The hand support of a gait trainer is an arm that swings up and down and locks at three heights. We need the plate that joins arm, pivot and lock. Datum is the pivot axis; f is forward, u is up.

- Pivot: a barrel, 45 outside and 80 long, is welded to the outer face and turns on a 30 mm pin that passes through.
- Arm: a box tube, 80 wide and 120 high, lies against the outer face. It starts at f 43 and runs forward, centred at u −18.
- Lock: an index plunger, M16 with an 8 mm pin, at f 71, u 65. It screws into a boss, 25 outside and 18 long, that is welded to the outer face, and its body reaches on through the plate.
- Travel stop: M8 shoulder screw from the inner side at f 106, u −7.
- Angle sensor: M6 stud at f 34, u 92.

A fixed bracket lies 1 mm from the inner face. The patient leans with 750 N at f 865, 264 inboard of the plate. 80 a year, indoors.

In its own plane the plate has an easy task; twist is what counts. The load hangs 264 mm inboard, so 750 N gives 198 N m about the arm's length. Between the tube's end and the barrel only this plate carries it. There it is 180 mm high, less a 6 mm hole, and at 8 mm thick the shear is 3 · 198,000 / (174 · 8²) = 53 MPa. I take S355, which leaves room for sideways pushes as well.

The lock holds 750 N · 865 mm = 649 N m at a radius of 96 mm, or 6.7 kN. The plate therefore rises in a hump round the plunger's 17 mm hole.

Forward it overlaps the tube by 133 mm. Its front 65 mm are 100 high, 10 less than the tube at top and bottom, which leaves a ledge for the weld. It is laser-cut flat, with nothing standing out toward the bracket. The stop and sensor holes are tapped.

The model, in CadQuery:

```python
"""Arm plate.

y runs rearward and z up; the pivot axis lies at y 1056, z 1120, so f = 1056 - y and u = z - 1120. x = 0 is the middle of the thickness.
"""

import cadquery as cq

ARM_PIVOT = (1056, 1120)
ARM_PIN_D = 30
ARM_PLATE_T = 8
PLUNGER_AT = (985, 1185)
GUIDE_AT = (950, 1113)
SWITCH_AT = (1022, 1212)


plate = (
    cq.Workplane("YZ")
    .polyline([(880, 1052), (1050, 1052), (1088, 1095), (1088, 1150), (1040, 1232), (1005, 1232), (960, 1195), (945, 1152), (880, 1152)])
    .close()
    .extrude(ARM_PLATE_T / 2, both=True)
    .edges("|X")
    .fillet(8)
)

plate = (
    plate.faces(">X")
    .workplane(origin=(0, 0, 0))
    .pushPoints([ARM_PIVOT])
    .hole(ARM_PIN_D + 1)
    .pushPoints([PLUNGER_AT])
    .hole(17)
    .pushPoints([GUIDE_AT])
    .hole(8)
    .pushPoints([SWITCH_AT])
    .hole(6)
)

result = plate
```
